Two gears in a valve actuator need slim shafts, and one pattern should do for both places. Distances run along the shaft from the front.
- Place A, a turning shaft: a double gear is bonded on from 4 to 16.5 mm. The shaft runs in sintered bushes with 4 mm bores, from −0.4 to 3.6 and from 16.8 to 20.8 mm.
- Place B, a fixed shaft: 4 mm reamed holes hold it up to 3.6 mm and from 10 mm on; their bottoms are at −0.5 and 20 mm. An idler with a sintered bush turns on it between them.
- Load in B: 500 N at stall, midway between the holes.
- Speed in A: 196 rpm, greased.
- 12,000 a year, two per actuator.

A plain pin 20 mm long suits both places: it reaches 3.6 and 3.2 mm into the bushes of A, and fills the holes of B.

In B the free span is 6.4 mm. With 500 N in the middle the pin bends to 500 x 6.4 / 4 = 800 N mm, or 130 MPa at its diameter. Strength is therefore no problem, and wear under the sintered bushes settles the material: C45, turned from bar, hardened to 52 HRC and ground.

The ground diameter is 3.97 mm. That is 0.03 mm of play in a 4 mm bore, enough for grease in the bushes and for a film of retaining compound where the pin is bonded. Chamfers of 0.3 mm at both ends lead it in. With no shoulder or flat, it can't be fitted the wrong way round.

CAD program (FreeCAD, mm):

```python
"""Gear pin. One turns with the first cluster in two bushes; the idler runs on the other."""

import FreeCAD as App
import Part
from FreeCAD import Vector

SLIP = 0.03  # play of a spigot, a cam or a small pin
PIN_D = 4
PIN_L = 20

pin = Part.makeCylinder((PIN_D - SLIP) / 2, PIN_L)
ends = [e for e in pin.Edges if isinstance(e.Curve, Part.Circle)]

result = pin.makeChamfer(0.3, ends)
Part.show(result)
```
